A hand-set valve lets air into a pump's suction chamber once the vacuum is deep enough; this is its housing. Heights count outward from the chamber's face. Below that face is an M33 × 2 thread, 16 mm deep, with a 34 × 2 mm O-ring in a recess 38 mm wide; a 41 mm socket tightens the valve.

A spindle screws 4.5 mm each way from mid-position. It has an M27 × 1.5 thread 8 mm long, at 31.5 to 39.5 mm in that position, and a nose 21.9 mm across. The nose carries an O-ring, cord 2 mm on an 18.5 mm groove floor, at 18 mm. Spindle travel must end on solid stops. A spring 15 mm across, pushing with up to 18 N, stands at −4 mm under a winged poppet 21.7 mm wide. All goes in from the front. 3,000 a year; hot air.

Everything here is round apart from the spanner flats, so I turn it from aluminium bar and anodise it. A hexagon of 41 mm, 10 mm high, covers the 38 mm recess and seats metal on metal.

One 22 mm bore does three jobs. It guides the poppet's wings, holds the spring on a floor with a 12 mm air hole, and seals the spindle. There the O-ring has 1.75 mm of room for its 2 mm cord, a 12.5% squeeze, so it seals and also holds the setting by friction. A cone leads the ring in.

The M27 thread begins at a step at 27 mm, which stops the spindle going in: 31.5 − 4.5 = 27. A groove for a 28 mm circlip at 44 mm stops it coming out: 39.5 + 4.5 = 44. The barrel is 36 mm across, which leaves 3.3 mm of wall outside that groove. Reliefs let both threads be cut to full depth.

CAD program (FreeCAD, mm):

```python
"""Regulator body."""

import math

import FreeCAD as App
import Part
from FreeCAD import Vector

PAD_T = 16
PORT_THREAD = 33
PORT_RELIEF = 30
STUD_END = -PAD_T
STUD_TOP = -3
HEX_AF = 41
HEX_TOP = 10
BARREL_OD, BARREL_TOP, VALVE_BORE, SEAT_D, SPRING_FLOOR, VALVE_STEP = 36, 48, 22, 12, -4, 27
SPINDLE_THREAD = 27
SPINDLE_THREAD_LENGTH = 8
KNOB_TRAVEL = 4.5
CIRCLIP_Z, CIRCLIP_BORE, CIRCLIP_GROOVE, CIRCLIP_T = VALVE_STEP + SPINDLE_THREAD_LENGTH + 2 * KNOB_TRAVEL, 28, 29.4, 1.2  # DIN 472
INNER_RELIEF, CIRCLIP_SEAT = (SPINDLE_THREAD + 0.4, VALVE_STEP, VALVE_STEP + 3), (CIRCLIP_GROOVE, CIRCLIP_Z - 0.1, CIRCLIP_Z + CIRCLIP_T)


def turned(*profile):
    """A solid of revolution through corners (diameter, z)."""
    points = [Vector(d / 2, 0, z) for d, z in profile]
    face = Part.Face(Part.makePolygon(points + points[:1]))
    return face.revolve(Vector(0, 0, 0), Vector(0, 0, 1), 360)


STUD_TIP = [(PORT_RELIEF, STUD_END), (PORT_THREAD, STUD_END + 1.5)]
O_RING_BORE_PROFILE = [(VALVE_BORE + 1.4, VALVE_STEP), (VALVE_BORE, VALVE_STEP - 2), (VALVE_BORE, SPRING_FLOOR)]  # with its lead-in


def barrel(d, top):
    return [(d - 1, top), (d, top - 0.5), (d, HEX_TOP)]


def valve_blank(d, top):
    """Threaded stud, hexagon and barrel."""
    blank = turned((0, STUD_END), *STUD_TIP, (PORT_THREAD, STUD_TOP), (PORT_RELIEF, STUD_TOP), (PORT_RELIEF, 0), *barrel(d, top)[::-1], (0, top))
    radius = HEX_AF / 2 / math.cos(math.radians(30))
    corners = [Vector(radius * math.cos(math.radians(a)), radius * math.sin(math.radians(a)), 0) for a in range(0, 360, 60)]
    hexagon = Part.Face(Part.makePolygon(corners + corners[:1])).extrude(Vector(0, 0, HEX_TOP))
    return blank.fuse(hexagon).removeSplitter()


body = valve_blank(BARREL_OD, BARREL_TOP)
body = body.cut(turned((0, STUD_END), (SEAT_D, STUD_END), (SEAT_D, SPRING_FLOOR), *O_RING_BORE_PROFILE[::-1], (SPINDLE_THREAD, VALVE_STEP),
                       (SPINDLE_THREAD, CIRCLIP_Z), (CIRCLIP_BORE, CIRCLIP_Z), (CIRCLIP_BORE, BARREL_TOP), (0, BARREL_TOP)))
for d, low, high in (INNER_RELIEF, CIRCLIP_SEAT):
    body = body.cut(Part.makeCylinder(d / 2, high - low, Vector(0, 0, low)))

result = body.removeSplitter()
Part.show(result)
```
